The user sets the flow with this part, 3,000 of them a year. z = 0 is the end of the housing's neck, outward positive, with the valve shut.

- Neck: 22.5 mm in diameter, back to a hexagon at z = -16. It stops the part at z = 0 when shut. Turn marks, 1 mm apart, start at z = -13, where the part's edge must stand. Six index lines run along the neck from there to z = -7, to read parts of a turn against.
- Adjusting screw's stem: 6.65 mm, from z = 0 to 12, crossed by a 3.5 x 28 spring pin at z = 6. Six turns move it out 6 mm.
- Lock screw, M5x16, parallel to the axis: it must bear on the neck's end, a flat ring from 8 to 21.9 mm in diameter, and so jam the adjusting thread.

Turning takes about 1 Nm, and up to 4 Nm may be applied at the stops, with oily hands. Tenths of a turn must be readable. Room: 18 mm radius.

Ribs, marks, pockets and symbols would be slow to machine, so this is a zinc die casting. All of them lie along the pull, with 1° draft outside and 1.5° in the pockets. Only the symbols have upright sides, 0.3 mm high. The cored pockets leave an 11 mm hub, a web for the pin and a boss for the lock screw.

Only the working fits are cut: the skirt, the 6.7 mm hub bore, the pin hole and the M5 thread. The skirt is bored to 22.65 and runs on the neck, because the lock screw, 7.5 mm off-centre, tilts the dial when tightened. At 1 Nm it pushes with about 1 kN.

The hub's floor lands on the neck at z = 0, and the lip stands 13 mm further back, at the first turn mark. Ten ticks on the lip give tenths of a turn.

At 32.5 mm in diameter, with ribs and two flats, it grips well and keeps inside the 18 mm radius.

The part in build123d (millimetres):

```python
"""Dial. Here z = 0 is at its lip, 13 mm behind the brief's z = 0."""

from math import radians, tan
from build123d import *

FREE_PLAY = 0.15
EDGE = 0.3
NECK_D, NECK_TOP = 22.5, 72
SCALE_Z = 59
REAM_STOCK, REAM_SHORT = 0.2, 0.6
HUB_BORE = 6.7
PIN_D = 3.5
PIN_UP = 6
DIAL_D = 32.5
DIAL_L = 31
DIAL_FLATS = 30.2
DIAL_CHAMFER = 1
LIP_D, LIP_L, BAND_Z, RIB_Z, DIE_DRAFT, CORE_DRAFT = 26, 2, 7, 11, 1, 1.5
RIBS, FLUTE_DEPTH, FLUTE_ROOT, FLUTE_W = 40, 0.8, 0.5, 1.7
TICKS, TICK_SIZE = 10, 0.4
PANEL_D, PANEL_DEPTH, SYMBOL_H = 27.5, 0.5, 0.3
LIP_BORE, LIP_BORE_L = 24, 1.5
SKIRT_BORE, SKIRT_CORE_D = NECK_D + FREE_PLAY, 22.1  # the skirt runs on the neck and takes the lock screw's tilt
HUB_Z, HUB_D, HUB_DEPTH, POCKET_D = NECK_TOP - SCALE_Z, 11, 14, 21.5
WEB_W, LOCK_BOSS_W, CORE_DEPTH, CORE_R = 7, 10, 14, 1
HUB_CORE_D, LOCK_CORE_D, CORE_PIN_L = 6.1, 3.9, 13.5
LOCK_M = 5
LOCK_R = 7.5


def slope(length, angle):
    return length * tan(radians(angle))


def half_section(*corners):
    """Half the section of a round piece, from (diameter, z) corners."""
    Polygon(*[(d / 2, z) for d, z in dict.fromkeys(corners)], align=None)


def drill(at, along, d, depth, point=180):
    """Cuts a hole that ends in the drill's point."""
    with BuildPart(mode=Mode.PRIVATE) as hole:
        with BuildSketch(Plane.XZ):
            half_section((0, 0), (d, 0), (d, depth), (0, depth + slope(d / 2, 90 - point / 2)))
        revolve(axis=Axis.Z)
    add(Plane(at, z_dir=along) * hole.part, mode=Mode.SUBTRACT)


def make_dial_casting():
    radius, grip, panel = DIAL_D / 2, DIAL_L - RIB_Z, DIAL_L - PANEL_DEPTH
    top_d = DIAL_D - 2 * slope(DIAL_L - DIAL_CHAMFER - BAND_Z, DIE_DRAFT)
    floor_d = SKIRT_CORE_D - 2 * slope(HUB_Z - LIP_BORE_L, DIE_DRAFT)
    leaning = Vector(0, 0, 1).rotate(Axis.Y, -DIE_DRAFT)
    with BuildPart() as dial:
        with BuildSketch(Plane.XZ):
            half_section(
                (SKIRT_CORE_D, LIP_BORE_L), (LIP_BORE - EDGE, LIP_BORE_L), (LIP_BORE, 0),
                (LIP_D, 0), (LIP_D + 2 * slope(LIP_L, DIE_DRAFT), LIP_L), (DIAL_D, BAND_Z),
                (top_d, DIAL_L - DIAL_CHAMFER), (top_d - 2 * DIAL_CHAMFER, DIAL_L),
                (PANEL_D, DIAL_L), (PANEL_D - PANEL_DEPTH, panel), (0, panel), (0, HUB_Z), (floor_d, HUB_Z))
        revolve(axis=Axis.Z)
        # Flutes between the ribs, and the two flats
        flute = [(radius - FLUTE_DEPTH, FLUTE_ROOT / 2), (radius, FLUTE_W / 2)]
        flat = [(DIAL_FLATS / 2, radius), (DIAL_D, radius)]
        for side, count in ((flute, RIBS), (flat, 2)):
            with BuildSketch(Plane.XY.offset(RIB_Z)):
                Polygon(*[(x, -y) for x, y in side], *side[::-1], align=None)
            cutter = extrude(amount=grip + 1, dir=leaning, mode=Mode.PRIVATE)
            with PolarLocations(0, count):
                add(cutter, mode=Mode.SUBTRACT)
        # A tick on the lip for each tenth of a turn
        with BuildSketch(), PolarLocations(LIP_D / 2, TICKS, -90):
            RegularPolygon(TICK_SIZE, 4)
        extrude(amount=LIP_L, taper=DIE_DRAFT, mode=Mode.SUBTRACT)
        # Raised flow wedge, and the arrow over the lock screw
        with BuildSketch(Plane.XY.offset(panel)):
            with BuildLine():
                RadiusArc((-7, 9), (9, 7), 11.5)
                RadiusArc((9, 7), (-4, 6), -9)
                Line((-4, 6), (-7, 9))
            make_face()
            with BuildLine(mode=Mode.PRIVATE) as shaft:
                CenterArc((0, -LOCK_R), 4.2, 60, 70)
            SlotArc(shaft.wire(), 0.7)
            with Locations((2.5, 3.4 - LOCK_R)):
                RegularPolygon(1.3, 3, rotation=-35)
        extrude(amount=SYMBOL_H, dir=(0, 0, 1))
        # Pockets round the hub, the pin's web and the lock screw's boss
        with BuildPart(mode=Mode.SUBTRACT) as pockets:
            with BuildSketch(Plane.XZ), Locations(((POCKET_D + HUB_D) / 4, HUB_Z)):
                Trapezoid((POCKET_D - HUB_D) / 2, CORE_DEPTH, 90 - CORE_DRAFT, align=(Align.CENTER, Align.MIN))
            revolve(axis=Axis.Z)
            with BuildSketch(Plane.XY.offset(HUB_Z + CORE_DEPTH)):
                Rectangle(DIAL_D, WEB_W)
                Rectangle(LOCK_BOSS_W, DIAL_D, align=(Align.CENTER, Align.MAX))
            extrude(amount=-CORE_DEPTH, taper=CORE_DRAFT, mode=Mode.SUBTRACT)
            fillet([e for e in pockets.edges() if e.center().Z > HUB_Z + CORE_R], CORE_R)
        with BuildSketch(Plane.XY.offset(HUB_Z)):
            Circle(HUB_CORE_D / 2)
            with Locations((0, -LOCK_R)):
                Circle(LOCK_CORE_D / 2)
        extrude(amount=CORE_PIN_L, taper=CORE_DRAFT, mode=Mode.SUBTRACT)
        fillet(dial.edges(Select.LAST).group_by(Axis.Z)[-1], CORE_R)
    return dial.part


with BuildPart() as dial:
    add(make_dial_casting())
    drill((0, 0, 0), (0, 0, 1), SKIRT_BORE, HUB_Z)
    drill((0, 0, HUB_Z), (0, 0, 1), HUB_BORE - REAM_STOCK, HUB_DEPTH)
    drill((0, 0, HUB_Z), (0, 0, 1), HUB_BORE, HUB_DEPTH - REAM_SHORT)
    drill((0, -LOCK_R, HUB_Z), (0, 0, 1), LOCK_M, DIAL_L)
    drill((DIAL_D / 2, 0, HUB_Z + PIN_UP), (-1, 0, 0), PIN_D, DIAL_D)

result = dial.part
```
